Our stone saw's bridge slides on a rail in an oil bath on top of each track, and slurry rains on it from the table side. I need a fixed roof over the bath: 5,360 between the end stops, in four equal lengths, so 480 a year.

Measure x from the rail's middle, positive away from the table, and z from the track's top. The bath spans x -47 to 47. The skid in it spans -40 to 40, rises to z 26, and carries on outward at that height. The saddle passes over at z 36.5; its outer wall begins at x 60. On the left track, skid and saddle also float up to 2.8 to either side. Keep 4 from anything that moves.

You may stand on the track from x -91 to -47. It has tapped M6 holes at x -68, at each length's middle and 560 to both sides.

The skid leaves the bath on the outer side, so the roof can only be held on the table side. That gives a Z section: a foot on the track, an upright web, and a roof with a free outer edge.

It is 2.5 mm DC01 sheet, laser cut, bent twice and painted. The thickness follows from the slot. Between 26 and 36.5, less 4 on each side, 2.5 is left, so the roof lies from 30 to 32.5. The foot begins at x -90, 1 inside the track's edge.

The edge ends at x 56, 9 past the bath. With the saddle's wall at x 60 it would have 4 of room, of which the float on the left track can take 2.8, and the 1.2 that remains misses what you asked. The saddle's designer is therefore asked to begin that wall at x 63, which leaves 4.2. A roof cut back to x 53 would have as much room, but it would drip onto the crest of the lip that keeps drips out of the bath, at x 51 to 54. The web's inner face is at -48.75, just outside the bath and 8.75 from the skid; on the left track the float can bring that down to 5.95, still over your 4. The roof overhangs by 105 and sags about 0.02 under its own weight. Each length is 1,338, with three 6.6 holes. Four of 1,340 would fill the 5,360 exactly, which leaves nothing for the paint on their ends or for errors in cutting, so they would jam between the end stops. The shorter ones leave 2 at each joint and 1 at each end stop, to be filled with sealant against the slurry.

CAD program (CadQuery, mm):

```python
"""Way cover. Along y; the origin is on the track's top, over the rail."""

import cadquery as cq

CLEAR = {4: 4.5, 5: 5.5, 6: 6.6, 8: 9, 10: 11, 12: 13.5, 16: 17.5, 20: 22}  # clearance holes
BRIDGE_RANGE = (-2450, 1650)
WAY_COVER_X = (-90, -50, 56)
WAY_COVER_Z = 30
WAY_COVER_SCREWS = [(-68, 560 * k) for k in (-1, 0, 1)]
COVER_T = 2.5
BUFFER = 30
SADDLE_L = 1200
TRACK_RUN = (BRIDGE_RANGE[1] - BRIDGE_RANGE[0] + SADDLE_L) / 2 + BUFFER  # from a track's middle to its end stops
WAY_COVER_L = TRACK_RUN / 2  # from joint to joint
WAY_COVER_JOINT = 2  # room for paint and errors in cutting, filled with sealant


t, (foot, web, edge), roof = COVER_T, WAY_COVER_X, WAY_COVER_Z
length = WAY_COVER_L - WAY_COVER_JOINT

# the sheet is bent to an inside radius of one thickness
cover = (
    cq.Workplane("XZ")
    .moveTo(foot, 0)
    .lineTo(web - 1.5 * t, 0)
    .tangentArcPoint((2 * t, 2 * t))
    .lineTo(web + t / 2, roof - t)
    .tangentArcPoint((t, t))
    .lineTo(edge, roof)
    .lineTo(edge, roof + t)
    .lineTo(web + 1.5 * t, roof + t)
    .tangentArcPoint((-2 * t, -2 * t))
    .lineTo(web - t / 2, 2 * t)
    .tangentArcPoint((-t, -t))
    .lineTo(foot, t)
    .close()
    .extrude(length / 2, both=True)
)
screw_holes = cq.Workplane("XY").pushPoints(WAY_COVER_SCREWS).circle(CLEAR[6] / 2).extrude(t)

result = cover.cut(screw_holes)
```
